We need the floor of the drone's centre frame, 100 a year. A second plate lies 36 mm above it. All positions are in mm from the frame's middle.

- Four upright webs, 1.5 thick, stand on lines 95 out. Their tabs are 16 long, at ±58 and ±160 along each line.
- M4 posts: (±111, ±50), (±35, ±205), (±205, ±35), (±233, ±35).
- Arm blocks, on all four sides: M4 bolts 208 and 232 out, ±95 sideways. Each holds a tube whose axis is 268 out and can pull 226 N up or push 168 N down.
- Landing legs: under the arm blocks on the ±x sides, on the same bolts. In a landing at 4.5 g each of the four struts pushes 276 N up, 331 out.
- Tank: its four hangers are screwed under the posts at (±205, ±35) and (±233, ±35), and pull 490 N in all in that landing.
- Power board: M3 standoffs at (±53, ±53), pressed in, for 4.2 holes.
- Lead clips: M4 at (±231, ±59).
- A filler neck with a 76 mm rubber collar passes at (0, 166).
- Two air ducts, 38 × 60 in x and y, pass at (±141, 0). Four air filters, 38 × 72, stand in the plate's openings at (±59, ±158).

Cooling air must get down through it. Every gram counts.

The two plates work as a pair. A block pulls 226 N at 48 mm from the middle of its bolts, which is 10.8 N·m. Over the 37.5 mm between the plates' mid-planes that is only about 290 N in each. In the hard landing a leg pushes 276 N at 111 mm from the same bolts: 30.6 N·m, or about 820 N in each plate. That is 30 MPa in the 20 mm strip along a web, less its slot.

The tank is the harder load. Each hanger pulls 122 N, 60 mm from the nearest block, and the posts make both plates' rims bend together. The bending is greatest at the posts and at the block: 122 N × 30 mm, or 3.7 N·m. The rim is 43 mm wide, but two bolt holes leave 34 mm there. Alone, this plate would see about 290 MPa, and 6061-T6 may yield at 240 MPa. The upper plate's rim is 16 mm wide beside its windows, and takes at least 16/59 of the load. That leaves 2.7 N·m here, or about 210 MPa, so 1.5 mm is enough, but the rim can't be made narrower.

It is laser cut, because the web slots have square corners and there are many openings. The outline is an octagon 480 mm across its main flats, which leaves almost 6 mm of metal outside the last block bolts' holes.

Material stays along the web lines, the rim and the board's standoffs. The rest is windows: four of 78 × 170 mm in the bays, triangles at the corners and five in the middle. They save weight and pass the air. The tab slots have 0.2 mm of play and the M4 holes are 4.5. A 78 mm circle clears the neck's collar and cuts into the rear bay's window.

The part in build123d (millimetres):

```python
"""Lower plate."""

import math
from build123d import *

CLEAR = {3: 3.4, 4: 4.5, 5: 5.5}  # clearance holes
PLATE_T = 1.5
PLATE_HALF, PLATE_FLAT = 240, 108  # octagon
GRID = 95  # webs, root blocks and leg struts from the middle
BAY_X = (119, 197)
BAY_HALF = 85
WINDOW_R = 8
TAB_W = 16
TAB_AT = (58, 160)
TAB_PLAY = 0.2
RIM_POST, HANGER_POST = (205, 35), 233  # out from the middle, and to each side; the tank hangers' second posts
CANOPY_POST = (111, 50)
BLOCK_BOLTS = (208, 232)
ROOT_LEAD_AT = 70
LEAD_CLIP_AT = 231  # the leads' clips on the plates, from the middle
P_CLIP_SCREW = 11
NECK_Y = 166
NECK_COLLAR = 76
BOARD_BOLT = 53
SIDES, HEADINGS = (1, -1), (0, 90, 180, 270)
CUT = Mode.SUBTRACT


def four(x, y):
    return [(x, y), (-x, y), (-x, -y), (x, -y)]


def round_the_hub(points):
    """Each point at every heading."""
    return [p for x, y in points for p in ((x, y), (-y, x), (-x, -y), (y, -x))]


def outline(corners, plane=Plane.XY):
    """A sketch through corners (u, v) or (u, v, radius)."""
    with BuildSketch(plane) as sketch:
        turn = sum(a[0] * b[1] - a[1] * b[0] for a, b in zip(corners, corners[1:] + corners[:1]))
        Polygon(*[c[:2] for c in corners[::1 if turn > 0 else -1]], align=None)
        for u, v, radius in (c for c in corners if len(c) > 2 and c[2]):
            fillet(sketch.vertices().sort_by_distance((u, v, 0))[0], radius)
    return sketch.sketch


HANGER_POSTS = four(*RIM_POST) + four(HANGER_POST, RIM_POST[1])
POSTS = four(*CANOPY_POST) + four(*RIM_POST[::-1]) + HANGER_POSTS
END_CLIP_SCREWS = four(LEAD_CLIP_AT, ROOT_LEAD_AT - P_CLIP_SCREW)
BLOCK_HOLES = round_the_hub([(r, s * GRID) for r in BLOCK_BOLTS for s in SIDES])
TABS = [s * t for t in TAB_AT for s in SIDES]
STANDOFF_HOLE = 4.2  # self-clinching standoffs M3
GNSS_D = 50


def window(x0, x1, y0, y1):
    return outline([(x0, y0, WINDOW_R), (x1, y0, WINDOW_R), (x1, y1, WINDOW_R), (x0, y1, WINDOW_R)])


def centre_plate(windows, holes, seats=()):
    """The octagon that both plates share, with its corner windows, bolt holes and slots for the webs' tabs."""
    near, far = GRID + 10, PLATE_HALF + PLATE_FLAT - GRID - 24
    with BuildPart() as plate:
        with BuildSketch():
            add(outline([(x, y, 6) for x, y in sorted(four(PLATE_HALF, PLATE_FLAT) + four(PLATE_FLAT, PLATE_HALF), key=lambda p: math.atan2(*p))]))
            with PolarLocations(0, 4):
                add(outline([(near, near, 6), (far, near, 6), (near, far, 6)]), mode=CUT)
                with Locations([(t, GRID) for t in TABS]):
                    Rectangle(TAB_W + TAB_PLAY, PLATE_T + TAB_PLAY, mode=CUT)
            for seat in seats:
                with Locations(seat):
                    Circle(GNSS_D / 2)
            add(windows, mode=CUT)
            for d, places in holes + [(CLEAR[4], POSTS + BLOCK_HOLES), (NECK_COLLAR + 2, [(0, NECK_Y)])]:
                with Locations(places):
                    Circle(d / 2, mode=CUT)
        extrude(amount=PLATE_T)
    return plate.part


bays = [window(*BAY_X, -BAY_HALF, BAY_HALF).rotate(Axis.Z, a) for a in HEADINGS]
middle = [window(-36, 36, -36, 36)] + [window(56, BAY_HALF, -50, 50).rotate(Axis.Z, a) for a in HEADINGS]

result = centre_plate(bays + middle, [(STANDOFF_HOLE, four(BOARD_BOLT, BOARD_BOLT)), (CLEAR[4], END_CLIP_SCREWS)])
```
